Design the frame that locates the print vessel in a bioprinter. It takes either a well plate of 127.76 x 85.48 or a 90 mm round dish, centred on the same point and without tools. Glass slides are used too, and must be easy to pick up.

Take that centre as datum, with heights from the deck. The vessel stands on an aluminium plate whose top is 23 up. This plate has a raised middle of 128 x 85.7, and a flange of 156 x 104 from 12 to 16 up, which your part must hold. The flange has four 3.4 holes for M3 screws, at (±72, ±36).

Four springs, 9.5 across, 14 long when free and 8 N/mm, stand on the deck at (±86.5, ±60), round M4 levelling screws. The load is 10 N. Tools pass overhead, so stay below 35. A fixed post stands 72 behind the centre.

It is wiped with 70% ethanol, and must not scratch polystyrene. Sixty a year.

Two vessel shapes share one opening. The window is 128.5 x 86.2, which leaves the well plate about 0.37 mm a side. A 90.5 mm circle cuts shallow arcs into its long walls and centres the dish. The walls rise 3 mm over the plate, enough to locate a vessel and still let fingers grip it. A slide pushed against the plain rear wall would overhang the plate by only 0.25 mm, too little to get anything under it. So that wall has two recesses, 30 wide and running 12 back, with their floors 3 mm below the plate's top. A slide of 76 x 26, laid front to back, is pushed into one of them and overhangs the plate by about 12 mm. A finger on that end tips the other up by 64 x 3 / 12 = 16 mm, and the slide is taken by its edges. The recesses start 21 from the middle, clear of the dish's arcs, which end at 14.

Acetal stands up to ethanol and is softer on plastic vessels than metal. At this volume it is milled from plate, 188 x 134 x 19.

The aluminium plate enters from below, with 0.3 mm of play round its flange, and hangs on four M3 screws in blind threads 7 mm deep.

Spring pockets 4 deep start 7 mm over the deck, so each spring is 11 long and pushes 3 x 8 = 24 N. The four hold the frame against its screw heads with 96 N, far above the 10 N load.

CAD program (FreeCAD, mm):

```python
"""Platform frame. The brief's datum, the vessel's centre at the height of the deck, lies at (0, 133, 82) here."""

import math
import FreeCAD as App
import Part
from FreeCAD import Vector


def pm(half, centre=0):
    """Two places, one each side of a centre."""
    return centre - half, centre + half


def grid(xs, ys):
    """Every combination of the given coordinates."""
    return [(x, y) for x in xs for y in ys]


PITCH = {2: 0.4, 2.5: 0.45, 3: 0.5, 4: 0.7, 5: 0.8, 6: 1}
CLEARANCE = {2: 2.4, 2.5: 2.9, 3: 3.4, 4: 4.5, 5: 5.5}
CAP_HEAD = {2: 3.8, 2.5: 4.5, 3: 5.5, 4: 7, 5: 8.5}
POINT = 0.3  # height of a 118 degree drill point, per mm of diameter

bed_y, bed_half, bed_z = 133, (94, 67), (89, 108)
bed_window, dish_seat, plate_top = (128.5, 86.2), 90.5, 105  # locates an ANSI/SLAS plate of 127.76 x 85.48, or a 90 mm dish
plate_half, plate_z = (78, 52), (94, 98)
bed_posts, spring_seat = grid(pm(86.5), pm(60, bed_y)), 93
level_seat = 101  # with the springs solid, the levelling screws' tips stay in the deck, which is 10 thick, clear of a beam that moves under it
level_d, level_length = 4, 25
plate_screws = grid(pm(72), pm(36, bed_y))
plate_d, plate_length = 3, 10


def block(x, y, z, r):
    """A block between limits in x, y and z, with the edges along z rounded."""
    box = Part.makeBox(x[1] - x[0], y[1] - y[0], z[1] - z[0], Vector(x[0], y[0], z[0]))
    middle = (z[0] + z[1]) / 2
    return box.makeFillet(r, [e for e in box.Edges if abs(e.CenterOfMass.z - middle) < 1e-6])


def rod(reach, centre, d):
    """A cylinder along z between two levels."""
    return Part.makeCylinder(d / 2, reach[1] - reach[0], Vector(centre[0], centre[1], reach[0]))


def threaded(centre, z, d, depth):
    """A blind tapped hole, upwards from z: the thread at its major diameter, and the tap drill above it."""
    core, drill = d - PITCH[d], depth + 2 * PITCH[d]
    return [
        rod((z, z + depth), centre, d),
        rod((z, z + drill), centre, core),
        Part.makeCone(core / 2, 0, POINT * core, Vector(centre[0], centre[1], z + drill)),
    ]


def clear(centre, z, d, length, sink):
    """The clearance hole of a screw whose head bears at z, counterbored to the depth of sink."""
    return [
        rod((z, z + sink), centre, CAP_HEAD[d] + (0.7 if d < 4 else 1)),
        rod((z - length, z + sink), centre, CLEARANCE[d]),
    ]


wx, wy = (size / 2 for size in bed_window)
frame = block(pm(bed_half[0]), pm(bed_half[1], bed_y), bed_z, 5)
frame = frame.makeChamfer(0.8, [e for e in frame.Edges if e.CenterOfMass.z > bed_z[1] - 1e-6])
frame = frame.cut(block(pm(wx), pm(wy, bed_y), bed_z, 2.2))
frame = frame.cut(rod((plate_top - 0.3, bed_z[1]), (0, bed_y), dish_seat))
for x in pm(36):
    frame = frame.cut(block(pm(15, x), pm(12, bed_y + wy), (plate_top - 3, bed_z[1]), 3.5))  # a slide's end is pushed in here, and pressed down to tip the other end up
frame = frame.cut(block(pm(plate_half[0] + 0.3), pm(plate_half[1] + 0.3, bed_y), (bed_z[0], plate_z[1]), 5))
for post in bed_posts:
    frame = frame.cut(clear(post, level_seat, level_d, level_length, 10))
    frame = frame.cut(rod((bed_z[0], spring_seat), post, 10))
tap_depth = math.ceil(plate_length * 2 + 3 * PITCH[plate_d]) / 2
for place in plate_screws:
    frame = frame.cut(threaded(place, plate_z[0], plate_d, tap_depth))

result = frame.removeSplitter()
Part.show(result)
```
